The operation counter in our breaker cabinet must be readable through a window in the front, which puts it well away from any wall. It needs an arm from the right side wall, a 3 mm steel sheet.

From that wall's inner face, the counter's middle is 175 mm inward. Its base is level, 400 mm above the floor, and measures 50 mm along the arm and 55 mm from front to back. Two M4 threads in the base lie 160 and 190 mm from the wall, on the base's centre line, 108 mm behind the cabinet's front. The screws come from below.

The counter weighs 90 g, and its wires come along the arm from the wall. Allow for 100 N from a hand that leans on it during wiring. One per cabinet, 400 a year, indoors.

Counter and wires weigh next to nothing; the hand is the real load. It bends the arm at the wall with 100 N × 175 mm, or 17.5 N m.

A 20 × 20 × 3 mm steel angle has a section modulus of about 290 mm³, which alone would give 60 MPa. Loaded along one leg, a free angle also bends sideways, and that raises the peak to about 80 MPa, a third of the 235 MPa at which S235 yields. Flat strip of the same width and thickness has only 30 mm³ and would bend for good.

One leg lies level as the counter's seat, and the other hangs down at its front edge, so nothing rises beside the base. The two 4.5 mm holes are centred in the 17 mm that is free beside the hanging leg, which leaves room for the screw heads and a driver.

The arm is 205 mm long and ends 5 mm beyond the counter. The wires can be tied to it along the way. It is sawn from S235 angle, drilled, welded to the wall and painted with it.

CAD program (OpenSCAD, mm):

```openscad
// Counter bracket. Stands out from the wall and bears the counter. Origin: on the wall, in line with the screws, at the height of the counter's base.
// z runs out from the wall, x toward the cabinet's back, and y down.

$fn = 96;

WIDTH = 1180;
WALL_T = 3;
INSIDE = WIDTH / 2 - WALL_T;
CABLE_BAR = [20, 20, 3];
COUNTER = [108, -412, 400];
COUNTER_SCREWS = [-15, 15];
COUNTER_BRACKET_L = 205;
eps = 0.1;

module angle_section(width, height, wall) {
    polygon([[0, 0], [width, 0], [width, wall], [wall, wall], [wall, height], [0, height]]);
}

difference() {
    linear_extrude(COUNTER_BRACKET_L)
        translate([-(CABLE_BAR[0] + CABLE_BAR[2]) / 2, 0])
            angle_section(CABLE_BAR[0], CABLE_BAR[1], CABLE_BAR[2]);

    for (v = COUNTER_SCREWS)
        translate([0, -eps, INSIDE + COUNTER[1] + v])
            rotate([-90, 0, 0])
                cylinder(d = 4.5, h = CABLE_BAR[2] + 2 * eps);
}
```
